The seat of a toddler's rocking horse rests at the rear on two legs, and this is the left one. Measure from the floor, the horse's centreline and its mid-length.

Below is a level cross board, 15 mm thick, with its top at 52 mm. It is 66 mm wide and centred 191 behind mid-length. Above is the seat, 15 mm thick, with its underside at 273, ending 181 behind mid-length. The leg's middle plane is upright, 45 to the left of the centreline. Keep clear of the backrest's fastenings, which come through the seat's underside up to 34 from the centreline.

A child leaning over may put the full 500 N test load on this leg, and rocking pulls at both ends. It mustn't turn on either neighbour. It is in reach of small hands. 10,000 a year, assembled at home.

Board and seat are out of line, so the leg has to rake. Its foot is centred 191 back and its top 118 back, about 18 degrees over a height of 221. I rout it from 18 mm plywood and paint it.

The foot is 52 long and the top 84, which spreads the seat's load forward. Less its holes, the foot has about 875 mm², so 500 N squeezes it by only 0.6 MPa. The rake puts that load 73 ahead of the foot, though. Even if the foot took all the bending, with a section modulus of about 7,750 mm³, that would add 500 × 73 / 7,750 = 4.7 MPa. Plywood bears several times the total of 5.3; the joints matter more. Each end has one upright M6 bolt into a barrel nut 24 from the end, so that rocking doesn't pull on threads in wood. A dowel beside each bolt stops the leg turning: 24 away at the foot, 42 at the top.

The nuts go in from the inner face, out of sight. At 18 thick, the leg stays 36 from the centreline and clears the backrest's fastenings. Its long edges are rounded to 2, while the ends stay square and flat.

The part in FreeCAD (millimetres):

```python
"""Left leg. X = 0 is its middle plane, 45 left of the horse's centreline, and +X points left.
Y runs rearward from mid-length and Z up from the floor."""

import FreeCAD as App
import Part
from FreeCAD import Vector

PLY = 15  # cross boards, seat and backrest
PANEL = 18  # runners, head and rear legs
EDGE = 2  # radius of the edges that a child touches
BOLT_LENGTH = 45
BOLT_CLEAR = 6.5
BOLT_SINK = 2
TIP_ROOM = 2  # holes run so far past a screw's tip
NUT = 10
NUT_FOOT = 5
NUT_BORE = NUT + 0.5  # lets it be turned in its painted bore
NUT_FROM_TIP = 8  # keeps the bolt's locking patch in the nut
DOWEL, DOWEL_LENGTH, DOWEL_IN_FACE, DOWEL_ROOM = 6, 30, 11, 0.5  # fluted dowels
EDGE_HOLE = DOWEL_LENGTH - DOWEL_IN_FACE + DOWEL_ROOM
BOARD_Y = 191
BOARD_TOP = 52
FOOT = 52  # length of each leg's foot
SEAT_TOP = 288
SEAT_UNDER = SEAT_TOP - PLY
SEAT_BOLT_Y = 142
LEG_TOP = (76, 160)
LEG_KNEE = (109, 165)
LEG_BOLT_Y = 178
LEG_DOWEL_Y = (202, 100)  # foot and top

BOLT_GRIP = PLY - BOLT_SINK
BOLT_HOLE = BOLT_LENGTH + TIP_ROOM - BOLT_GRIP  # depth in the leg
NUT_IN = BOLT_LENGTH - NUT_FROM_TIP - BOLT_GRIP  # from the leg's end to the nut's axis

toe = Vector(-PANEL / 2, BOARD_Y - FOOT / 2, BOARD_TOP)
heel = Vector(-PANEL / 2, BOARD_Y + FOOT / 2, BOARD_TOP)
front, back = [Vector(-PANEL / 2, y, SEAT_UNDER) for y in LEG_TOP]
knee = Vector(-PANEL / 2, *LEG_KNEE)

outline = Part.Wire([
    Part.LineSegment(toe, heel).toShape(),
    Part.LineSegment(heel, back).toShape(),
    Part.LineSegment(back, front).toShape(),
    Part.Arc(front, knee, toe).toShape(),
])
leg = Part.Face(outline).extrude(Vector(PANEL, 0, 0))

# Only the long edges, front and rear, rise in Z
leg = leg.makeFillet(EDGE, [e for e in leg.Edges if e.BoundBox.ZLength > 1])

# Holes along the panel's middle plane, from the foot up and from the top down
up, down = Vector(0, 0, 1), Vector(0, 0, -1)
for hole in (
    Part.makeCylinder(BOLT_CLEAR / 2, BOLT_HOLE, Vector(0, LEG_BOLT_Y, BOARD_TOP), up),
    Part.makeCylinder(BOLT_CLEAR / 2, BOLT_HOLE, Vector(0, SEAT_BOLT_Y, SEAT_UNDER), down),
    Part.makeCylinder(DOWEL / 2, EDGE_HOLE, Vector(0, LEG_DOWEL_Y[0], BOARD_TOP), up),
    Part.makeCylinder(DOWEL / 2, EDGE_HOLE, Vector(0, LEG_DOWEL_Y[1], SEAT_UNDER), down),
):
    leg = leg.cut(hole)

# Each bolt hole is crossed by the blind bore of its barrel nut
for y, z in [(LEG_BOLT_Y, BOARD_TOP + NUT_IN), (SEAT_BOLT_Y, SEAT_UNDER - NUT_IN)]:
    leg = leg.cut(
        Part.makeCylinder(
            NUT_BORE / 2, PANEL / 2 + NUT_FOOT, Vector(-PANEL / 2, y, z), Vector(1, 0, 0)
        )
    )

result = leg
Part.show(result)
```
